Three ceramic heating stones, 24 × 15 × 2.5 mm, stand end to end at 26.3 mm pitch between two live metal strips, and something has to keep stones and strips in place while the stack is wrapped and pressed, 30,000 times a year. From the middle of the stack, the wrap leaves a room 23 mm wide and 3.1 mm thick, soft end plugs begin at ±48.5 mm, and each strip is 0.3 mm thick with holes of 2.4 mm at ±41 mm on the centre line. Two leads, 1.9 mm thick, are welded on at one end, 5.5 mm either side of the centre, and must stay apart; the stones reach 190 °C.

The frame must not carry the clamping force, or the strips would lose contact with the stones. It is therefore 2.3 mm thick against their 2.5 mm.

Three windows, 15.4 × 24.4 mm, hold the stones with 0.2 mm of play all round and leave bars of 1.9 mm between them. The outline is 21.8 mm wide, so it stays inside the rounded edges of the wrap.

Pegs of 2 mm enter the strips' holes and end 0.05 mm below their outer faces, where they can't press on the wrap. A 3 mm wide tongue at each end reaches the plug, and at the lead end it parts the two leads.

PPS-GF40 bears 190 °C and insulates. The frame is injection moulded with a flat parting, and being the same at both ends it can't be laid in the wrong way round.

The part in CadQuery (millimetres):

```python
"""Stone frame."""

import cadquery as cq

HEATER_LONG = 110
STONES, STONE_L, STONE_W, STONE_T, STONE_PITCH = 3, 24, 15, 2.5, 26.3
FOIL_T = 0.3
FRAME_T = 2.3
FRAME_L = 88
PEG_Z = 41
PEG_D = 2
BORE_W, BORE_T, SLEEVE_LONG = 23, STONE_T + 2 * FOIL_T, HEATER_LONG + 3
PLUG_L = 8

# Thinner than the stones, so that the electrodes press on them alone
frame = cq.Workplane("XZ").box(BORE_W - 1.2, FRAME_L, FRAME_T).edges("|Y").fillet(1)

# parts the leads, and stands between the plugs
strip = cq.Workplane("XZ").box(3, SLEEVE_LONG - 2 * PLUG_L, FRAME_T)

windows = (
    cq.Workplane("XZ")
    .rarray(1, STONE_PITCH, 1, STONES)
    .rect(STONE_W + 0.4, STONE_L + 0.4)
    .extrude(FRAME_T, both=True)
)

# pegs for the electrodes
pegs = (
    cq.Workplane("XZ")
    .rarray(1, 2 * PEG_Z, 1, 2)
    .circle(PEG_D / 2)
    .extrude(BORE_T / 2 - 0.05, both=True)
)

result = frame.union(strip).cut(windows).union(pegs)
```
